Thin camera leads cross over a row of small gears in a sealed fork, and must never touch the teeth. Design what separates them. Datum: the swing axis, x forward and z up; depth from the gears' outer faces.

Fixed pin ends and a cable bush reach depth 0.2, and the cover's floor is at 0.7. The leads run in a groove in that floor. They cross the gear plane at (-68, -2) through a 5 mm bush, at (-38, 3) from a sensor, and at (0, 0) through a 6 mm hollow shaft.

The cover's cavity is drawn taut round circles: radius 13.8 at (0, 0), 13.6 at (-23.3, -5.8) and (-46.6, -11.6), 8.6 at (-64.8, -16.2), and 4.5 at (-68, -2). A circle of radius 5 at (-31.4, -22.8) dents its lower edge.

The gears turn at 10 rpm. The fitter has little room for loose screws. 60 a year.

Only 0.5 mm is free between the pin ends and the cover, so the guard is a flat sheet of that thickness. It rests on the pins, the cover holds it down, and no screw is needed. The gears turn 0.2 mm below it.

I choose acetal: it doesn't conduct, slides well if a gear touches it, and won't cut a lead as a thin metal edge might. At this number a laser cuts it from sheet without a tool.

The outline follows the cavity with 0.2 mm of play all round. The dent in the lower edge and the narrow end let it drop in only where its holes fit, so it can't turn or shift. Three holes pass the leads: 5 mm at the bush and the sensor, and 6 mm at the hollow shaft.

The model, in build123d:

```python
"""Gear guard. Lies between the cover and the ends of the idler pins and the cable bush

x and y are the brief's x and z, but from a point 191 behind the swing axis; z runs from the cover's floor toward the gears.
"""

import math
from build123d import *

HEAD_M = 0.8
PINION_Z = 17
SWING_GEAR_Z = 30
SWING_HOME = (153, 3)
SWING_X = 191
CHEEK_SPLIT = 36
SWING_SLOPE = 14
SWING_STEPS = (HEAD_M * SWING_GEAR_Z, 2 * HEAD_M * SWING_GEAR_Z, HEAD_M * (2.5 * SWING_GEAR_Z + PINION_Z / 2))
*SWING_IDLERS, SWING_MOTOR = [(SWING_X - d * math.cos(math.radians(SWING_SLOPE)), -d * math.sin(math.radians(SWING_SLOPE))) for d in SWING_STEPS]
WIRE_WAY = (123, -2)
GEAR_GUARD_T = 0.5
WAIST_SCREW, WAIST_R = (159.6, -22.8), 5  # in the cover's lower edge, where gear room and seal draw in between the idlers
Z = Vector(0, 0, 1)
UP = (Align.CENTER, Align.CENTER, Align.MIN)


def side_plane(y):
    """Sketches in x and z, at that y."""
    return Plane.XZ.offset(-y)


def polar(r, degrees, centre=(0, 0)):
    return centre[0] + r * math.cos(math.radians(degrees)), centre[1] + r * math.sin(math.radians(degrees))


def tangent(a, b):
    """The straight from circle a to circle b (x, y, r) that has both on its left."""
    angle = math.degrees(math.atan2(b[1] - a[1], b[0] - a[0]) - math.acos((a[2] - b[2]) / math.dist(a[:2], b[:2])))
    return polar(a[2], angle, a), polar(b[2], angle, b), angle


def wrapped(circles, plane=Plane.XY, grow=0):
    """The outline that is drawn taut round circles (x, y, r), listed anticlockwise; one of negative radius presses on it from outside."""
    circles = [(x, y, r + grow) for x, y, r in circles]
    runs = [tangent(a, b) for a, b in zip(circles, circles[1:] + circles[:1])]
    with BuildSketch(plane) as sketch:
        with BuildLine():
            for circle, before, after in zip(circles, runs[-1:] + runs, runs):
                if circle[2]:
                    ThreePointArc(before[1], polar(circle[2], before[2] + (after[2] - before[2]) % math.copysign(360, circle[2]) / 2, circle), after[0])
                Line(after[0], after[1])
        make_face()
    return sketch.sketch


def facing(points, way):
    return Locations(*[Location(Plane(p, z_dir=way)) for p in points])


def drill(points, way, d, depth):
    with facing(points, way):
        Cylinder(d / 2, depth, align=UP, mode=Mode.SUBTRACT)


def train_line(grow, plane=side_plane(CHEEK_SPLIT)):
    room = HEAD_M * (SWING_GEAR_Z / 2 + 2)
    return wrapped([(*SWING_MOTOR, 8.6), (*SWING_IDLERS[1], room), (*WAIST_SCREW, -WAIST_R), (*SWING_IDLERS[0], room), (SWING_X, 0, room + 0.2), (*WIRE_WAY, 4.5)], plane, grow + 1.7)


with BuildPart() as guard:
    extrude(train_line(-1.9, Plane.XY), GEAR_GUARD_T, dir=Z)
    for spot, d in ((WIRE_WAY, 5), (SWING_HOME, 5), ((SWING_X, 0), 6)):
        drill([(*spot, 0)], Z, d, GEAR_GUARD_T)

result = guard.part
```
